- Job: hold one linear ball bushing, Ø15 × 24, against a seat in a plotter's carriage plate.
- The plate's face lies 5 mm above the bushing's axis. The seat in the plate sets the bushing's position, and this part must not compete with it.
- The plate offers four holes for 3.5 mm screws, 16 apart along the rod and 24 across. The screws reach 11 to 12 mm beyond the plate's face.
- A self-adhesive rubber pad, Ø10 × 3, is available; squeezed by 0.6 mm it presses with about 40 N.
- With the arm fully out, its weight pulls a bushing away from its plate with about 5 N. The bushing must not lift.
- A hand that blocks the arm can force it out of its seat. It may then shift by 0.3 mm at most, and must return.
- Free space: 18 mm to each side of the axis, 15 mm below it.
- 400 a year, indoors, some paper dust.

Since the plate's seat does the locating, this is only a saddle with a spring in it. It lands on the plate and touches the bushing through the rubber pad alone; the bore has 0.2 mm of clearance all round. The pad's 40 N is eight times the 5 N that tries to lift the bushing, and screw torque cannot change it. If a blocked arm overcomes the pad, the bore catches the bushing after 0.2.

It is printed in PETG on its back, so the screw holes stand upright. With no fitted surface it needs no machining, which counts at 400 a year.

- The pad's pocket is 9.9 deep from the axis, which gives the 0.6 squeeze and leaves 2.1 of floor.
- The body is 32 wide and reaches 12 below the axis, inside the free space. Its lower corners are bevelled by 4.
- The four pilot holes are Ø2.8 and 13 deep, so the thread-forming screws do not bottom.

The part in CadQuery (millimetres):

```python
"""Bushing block. A saddle: origin on the bushing's axis (x), open side up. It lands on the plate, so only its pad presses the bushing."""

import cadquery as cq

ST35_PILOT = 2.8
LEAD_IN = 0.4  # chamfer at the mouth of seats
PRINT_GAP = 0.2  # clearance round the bushing and round the pad
BUSH_D, BUSH_L = 15, 24
SEAT_FACE = 5
BLOCK_W, BLOCK_BACK, BLOCK_BEVEL = 32, 12, 4
PAD_D, PAD_T, PAD_SQUEEZE = 10, 3, 0.6  # about 40 N
BLOCK_HOLES = (16, 24)  # along and across the rod

room = BUSH_D / 2 + PRINT_GAP
block = (
    cq.Workplane("YZ")
    .moveTo(BLOCK_W / 2 - BLOCK_BEVEL, -BLOCK_BACK)
    .lineTo(BLOCK_W / 2, BLOCK_BEVEL - BLOCK_BACK)
    .lineTo(BLOCK_W / 2, SEAT_FACE)
    .lineTo(room + LEAD_IN, SEAT_FACE)
    .lineTo(room, SEAT_FACE - LEAD_IN)
    .lineTo(room, 0)
    .threePointArc((0, -room), (-room, 0))
    .lineTo(-room, SEAT_FACE - LEAD_IN)
    .lineTo(-room - LEAD_IN, SEAT_FACE)
    .lineTo(-BLOCK_W / 2, SEAT_FACE)
    .lineTo(-BLOCK_W / 2, BLOCK_BEVEL - BLOCK_BACK)
    .lineTo(BLOCK_BEVEL - BLOCK_W / 2, -BLOCK_BACK)
    .close()
    .extrude(BUSH_L / 2, both=True)
)
pad_seat = (
    cq.Workplane("XY")
    .circle(PAD_D / 2 + PRINT_GAP)
    .extrude(-(BUSH_D / 2 - PAD_SQUEEZE + PAD_T))
)
block = (
    block.cut(pad_seat)
    .faces(">Z")
    .workplane(origin=(0, 0, SEAT_FACE))
    .rarray(*BLOCK_HOLES, 2, 2)
    .cskHole(ST35_PILOT, ST35_PILOT + 2 * LEAD_IN, 90, depth=SEAT_FACE + BLOCK_BACK - BLOCK_BEVEL)
)

result = block
```
